When a lift reaches either end, this part must close a roller valve on the strut, and it also keeps the strut from turning. It hangs from the jack on a face 89 mm beside the strut's axis, with M8 fixing points 33 and 49 mm behind the trunnion axis and 6 mm below it. The valves sit 231 and 410 mm above the strut's foot. Their rollers reach to 33 mm behind the strut's axis and shut when pressed 2 mm forward, 4 at most. The lower valve must shut when foot and trunnions are 590 mm apart, the upper at 716 mm, and both must stay shut 18 mm further. A guide 476 mm above the foot has a slot 20.6 mm wide, centred 45 mm behind the axis, and pushes with 100 N, or 400 N in a stall. A cover stands 108 mm from the axis. Forty a year, indoors.

One cam can serve both valves, because it travels with the jack past rollers that stay on the strut. Cam and bar are a single laser-cut profile of 8 mm S355.

The bar is 20 mm wide, for 0.3 mm of play on each side in the guide. Its front edge clears the resting rollers by 2 mm. The cam stands 5 mm proud, so it presses them by 3, and 9 mm ramps lead on to it. Its middle is 332.5 mm below the trunnions. The flat is 48 mm long, which keeps a valve shut through the 18 mm of overtravel.

Bending is worst in a stall. With the trunnions at 716 mm the guide pushes about 200 mm below the neck, and 400 N × 200 mm / 533 mm³ is 150 MPa, well within S355. A wider head, 40 × 26 mm, takes the two fixing holes and two for dowels.

The screws alone would not hold the bar in a stall. The guide then pushes 234 mm below them, which makes 94 N m, and two M8 screws of class 8.8 grip against only 2 × 17 kN × 0.15 × 8 mm = 41 N m. The bar could tip by 3.6° in its 9 mm holes, which would shift the cam 4 mm at the upper roller, so a valve might stay open. The bar therefore has two 6 mm dowel holes midway between the screws, 7.5 mm above and below their line, where a reamer clears the screw heads by 1.5 mm. They are reamed with the bar screwed on, through the 36.5 mm spacer behind it and 12 mm into the jack's saddle, because the spacer has 9 mm holes too and would slip just the same. The spacer's designer is asked to make it 26 mm high instead of 20, like the bar's head, as both holes would break out of it otherwise, and the saddle's designer is asked for the two holes, 12 mm deep. Each hardened dowel, 55 mm long, then carries 94 N m / 15 mm = 6.3 kN, or 220 MPa in shear, which it bears.

CAD program (OpenSCAD, mm):

```openscad
// Trip bar. Carries the cam of the limit valves, and is the left strut's torque arm.

$fn = 96;
eps = 0.01;

EDGE_BREAK = 0.3;  // brushed on to the cut edges of sheet and tube that are too long for the tumbler
CLEAR_8 = 9;
BAR_X = 93;
BAR_Y = 45;
BAR_W = 20;
BAR_T = 8;
BAR_HEAD = [25, 57];
CAM_Z = -332.5;
CAM_L = 48;
CAM_H = 5;
CAM_RAMP = 9;
BAR_SCREW_Z = -6;
BAR_HEAD_H = 20;
BAR_DOWEL_D = 6;
BAR_DOWEL_Z = 7.5;  // above and below the screws' line

// Positions as [y, z]
BAR_SCREWS = [for (y = [BAR_HEAD[0] + 8, BAR_HEAD[1] - 8]) [y, BAR_SCREW_Z]];
BAR_DOWELS = [for (s = [-1, 1]) [(BAR_HEAD[0] + BAR_HEAD[1]) / 2, BAR_SCREW_Z + s * BAR_DOWEL_Z]];

function xy(p) = [p[0], p[1]];
function unit(v) = v / norm(v);
function left(v) = unit([-v[1], v[0]]);

// The arc of radius r that rounds corner p between its neighbours a and b
function arc(a, p, b, r) =
    let (
        u = unit(a - p),
        v = unit(b - p),
        angle = acos(u * v),
        centre = p + unit(u + v) * r / sin(angle / 2),
        from = p + u * r / tan(angle / 2) - centre,
        start = atan2(from[1], from[0]),
        sweep = -sign(cross(u, v)) * (180 - angle),
        steps = ceil(abs(sweep) * $fn / 360)
    )
    [for (i = [0 : steps]) centre + r * [cos(start + sweep * i / steps), sin(start + sweep * i / steps)]];

// A closed outline; a third number rounds that corner.
function outline(points) =
    let (n = len(points))
    [for (i = [0 : n - 1])
        let (p = points[i])
        each len(p) == 3
            ? arc(xy(points[(i + n - 1) % n]), xy(p), xy(points[(i + 1) % n]), p[2])
            : [p]];

// A counterclockwise outline moved inwards by d, with mitred corners
function inset(points, d) =
    let (n = len(points))
    [for (i = [0 : n - 1])
        let (
            a = left(points[i] - points[(i + n - 1) % n]),
            b = left(points[(i + 1) % n] - points[i])
        )
        points[i] + d * (a + b) / (1 + a * b)];

// Sheet t thick, with the edges along its cut faces broken
module brushed_slab(points, t) {
    n = len(points);
    face = inset(points, EDGE_BREAK);
    polyhedron(
        points = [
            for (p = face) [p[0], p[1], 0],
            for (p = points) [p[0], p[1], EDGE_BREAK],
            for (p = points) [p[0], p[1], t - EDGE_BREAK],
            for (p = face) [p[0], p[1], t]
        ],
        faces = [
            [for (i = [0 : n - 1]) i],
            for (k = [0 : 2], i = [0 : n - 1])
                let (j = (i + 1) % n)
                [k * n + i, (k + 1) * n + i, (k + 1) * n + j, k * n + j],
            [for (i = [n - 1 : -1 : 0]) 3 * n + i]
        ],
        convexity = 6
    );
}

module drill(seats, d) {
    for (p = seats)
        translate([p[0], p[1], -eps])
            cylinder(d = d, h = BAR_T + 2 * eps);
}

front = BAR_Y - BAR_W / 2;
back = BAR_Y + BAR_W / 2;
cam = [
    [front, CAM_Z + CAM_L / 2 + CAM_RAMP],
    [front - CAM_H, CAM_Z + CAM_L / 2],
    [front - CAM_H, CAM_Z - CAM_L / 2],
    [front, CAM_Z - CAM_L / 2 - CAM_RAMP]
];
low = BAR_SCREW_Z - BAR_HEAD_H / 2 - 3;
high = BAR_SCREW_Z + BAR_HEAD_H / 2 + 3;
head = [
    [back, low - 10],
    [BAR_HEAD[1] + 4, low],
    [BAR_HEAD[1] + 4, high, 3],
    [BAR_HEAD[0] - 4, high, 3],
    [BAR_HEAD[0] - 4, low],
    [front, low - 20, 20]
];

translate([BAR_X - BAR_T / 2, 0, 0])
    rotate([90, 0, 90])
        difference() {
            brushed_slab(outline(concat(head, cam, [[front, CAM_Z - CAM_L], [back, CAM_Z - CAM_L]])), BAR_T);
            drill(BAR_SCREWS, CLEAR_8);
            drill(BAR_DOWELS, BAR_DOWEL_D);  // reamed with the bar screwed on, through the spacer into the saddle
        }
```
